- Covers the drive on one side of a shaken plough head: hands and stones out, two hoses through.
- Datum: the drive shaft's axis and the head plate's outer face; x rearward, z up.
- Two rails on the plate have outer faces at z 187 and -113. Each has M8 threads at x -40 and 150, 13 mm out.
- A hydraulic motor's mounting disc is screwed to a ring 126 mm out, leaving a 4 mm gap that the guard fills. Nine M8 screws on a 180 mm circle cross it. The motor is centred elsewhere, and the guard mustn't shift it.
- Screw tips inside that circle reach a radius of 77.
- Hose grommets for 36 mm holes: x -62 and 52, z 155.
- A grease nipple on the second shaft's cover, at x 182, z -61 and 19 mm out, points down and 30° rearward. A grease gun must reach it from below.
- A front cover joins by M8 screws above and below, at x -96, 78 mm out.
- About 12 g at 37 Hz; 40 a year.

The gap under the motor's disc is 4 mm, and that settles the sheet: 4 mm S235, cut by laser and folded into an open box. Clamped by the motor's nine screws and by four more at the rails, the face has little room to rattle.

The nine holes are 12 mm for M8 screws. With that play the guard can't push the motor off its centre. The middle opening is 158 mm, which clears the screw tips by 2 mm and still leaves 5 mm of metal to the nine holes.

The top and bottom walls fold square and lie on the rails' outer faces. Their flats are 121.5 mm deep and stop 0.5 mm short of the head plate, so the rails and the ring set the guard's position and the plate doesn't. At the rear, two facets folded by 56° slope down toward the plate and close the back without a separate piece. The top and bottom walls follow them, and run 80 mm further back at the plate than at their folds. Cut off square at x 189, the bottom wall would leave a three-cornered hole beside the lower facet, about 90 mm wide at the plate and 120 mm deep, which lets in a hand or a stone. With the slanted edge, a slit of about 13 mm at most stays beside each facet. The grease gun comes in through a 25 mm hole in the bottom wall, at x 213 and 19 mm out, on the nipple's own line: a 16 mm coupler, tilted by 30°, needs 21 mm there. The front stays open for its own cover.

The model, in FreeCAD:

```python
"""Left side guard. x is rearward and y up, with the drive shaft's axis at (150, 303);
z runs outward from the face's inner side, which lies 126 mm from the head plate."""

import math
import FreeCAD as App
import Part
from FreeCAD import Vector

CLEAR = {6: 6.6, 8: 9, 10: 11, 12: 13.5, 14: 15.5, 16: 17.5}  # clearance holes, ISO 273 medium
BEND_R = {2: 2, 3: 3, 4: 4, 5: 5, 6: 8}  # inside radius for each thickness
HEAD_Y = 112
HEAD_T = 8
HEAD_OUT = HEAD_Y + HEAD_T
GEAR_MODULE = 3
GEAR_TEETH = 49
SHAFTS = ((150, 303), (150 + GEAR_MODULE * GEAR_TEETH, 303))
SIDE_GUARD_Y, SIDE_GUARD_T = 246, 4
SIDE_GUARD = [(35, 194), (35, 486), (346, 486), (393, 343), (341, 194)]
GUARD_SCREWS, GUARD_SCREW_Y, FRONT_SCREW = (110, 300), 133, (54, 198)
GROMMETS, GROMMET_D = ((88, 458), (202, 458)), 36
GREASE_HOLE, GREASE_HOLE_D = (363, 139), 25  # in the bottom wall, on the line of the second shaft's grease nipple
DISC_PCD = 180
DISC_BOLTS = 9
DISC_TURN = 90


def polar(r, angle, about=(0, 0)):
    return about[0] + r * math.cos(math.radians(angle)), about[1] + r * math.sin(math.radians(angle))


def circle_of(pcd, count, start=0, about=(0, 0)):
    return [polar(pcd / 2, start + 360 * k / count, about) for k in range(count)]


def heading(a, b):
    return math.degrees(math.atan2(b[1] - a[1], b[0] - a[0]))


def region(points):
    """Face of a polygon through 3D points."""
    return Part.Face(Part.makePolygon(points + points[:1]))


def flange(a, b, angle, t, corners):
    """Bends a flange down by angle on the edge a-b of the face, to the left of a-b.
    Its outline runs from b round to a: x from a along the edge, y outward. Gives the bend, the leaf and the leaf's placement."""
    start, end, up = Vector(*a), Vector(*b), Vector(0, 0, 1)
    length = math.dist(a, b)
    along = (end - start).normalize()
    centre = start - up * BEND_R[t]
    bend = region([start, end, end + up * t, start + up * t]).revolve(centre, along * -1, angle)
    spin = App.Rotation(along, -angle)
    place = App.Placement(centre + spin.multVec(start - centre), spin * App.Rotation(up, heading(a, b)))
    points = [place.multVec(Vector(x, y, 0)) for x, y in [(0, 0), (length, 0), *corners]]
    leaf = region(points).extrude(place.Rotation.multVec(up * t))
    return bend, leaf, place


def pierce(place, spots, d, t):
    """Cutters for round holes through the sheet that lies on place."""
    axis = place.Rotation.multVec(Vector(0, 0, 1))
    return [Part.makeCylinder(d / 2, t, place.multVec(Vector(x, y, 0)), axis) for x, y in spots]


GUARD_FOLDS = [(polar(2 * (k > 1), heading(a, b), a), polar(-2 * (k < 4), heading(a, b), b)) for k, (a, b) in enumerate(zip(SIDE_GUARD, SIDE_GUARD[1:] + SIDE_GUARD[:1])) if k]

t, deep = SIDE_GUARD_T, SIDE_GUARD_Y - HEAD_OUT - BEND_R[SIDE_GUARD_T] - 0.5
face = region([Vector(*p) for fold in GUARD_FOLDS for p in fold]).extrude(Vector(0, 0, t))

flat = App.Placement()
cutters = pierce(flat, SHAFTS[:1], DISC_PCD - 22, t)  # it clears the tips of the motor's screws
cutters += pierce(flat, circle_of(DISC_PCD, DISC_BOLTS, DISC_TURN, SHAFTS[0]), 12, t)  # wide, so that the guard doesn't steer the motor
cutters += pierce(flat, GROMMETS, GROMMET_D, t)

# The walls and the two rear facets
a, b, c, d = GUARD_FOLDS
top_bend, top_leaf, top = flange(*a, 90, t, [(math.dist(*a) + 80, deep), (0, deep)])
upper_bend, upper_leaf, _ = flange(*b, 56, t, [(math.dist(*b) + 30, 145), (28, 145)])
lower_bend, lower_leaf, _ = flange(*c, 56, t, [(math.dist(*c) - 28, 145), (-30, 145)])
low_bend, low_leaf, low = flange(*d, 90, t, [(math.dist(*d), deep), (-80, deep)])  # it runs back along the lower facet, as the top wall does along the upper

cutters += pierce(low, [(d[0][0] - GREASE_HOLE[0], SIDE_GUARD_Y - BEND_R[t] - GREASE_HOLE[1])], GREASE_HOLE_D, t)
for wall, x_of in ((top, lambda x: x - a[0][0]), (low, lambda x: d[0][0] - x)):
    cutters += pierce(wall, [(x_of(x), SIDE_GUARD_Y - BEND_R[t] - GUARD_SCREW_Y) for x in GUARD_SCREWS], CLEAR[8], t)
    cutters += pierce(wall, [(x_of(FRONT_SCREW[0]), SIDE_GUARD_Y - BEND_R[t] - FRONT_SCREW[1])], CLEAR[8], t)

guard = face.multiFuse([top_bend, top_leaf, upper_bend, upper_leaf, lower_bend, lower_leaf, low_bend, low_leaf]).removeSplitter()

result = guard.cut(cutters)
Part.show(result)
```
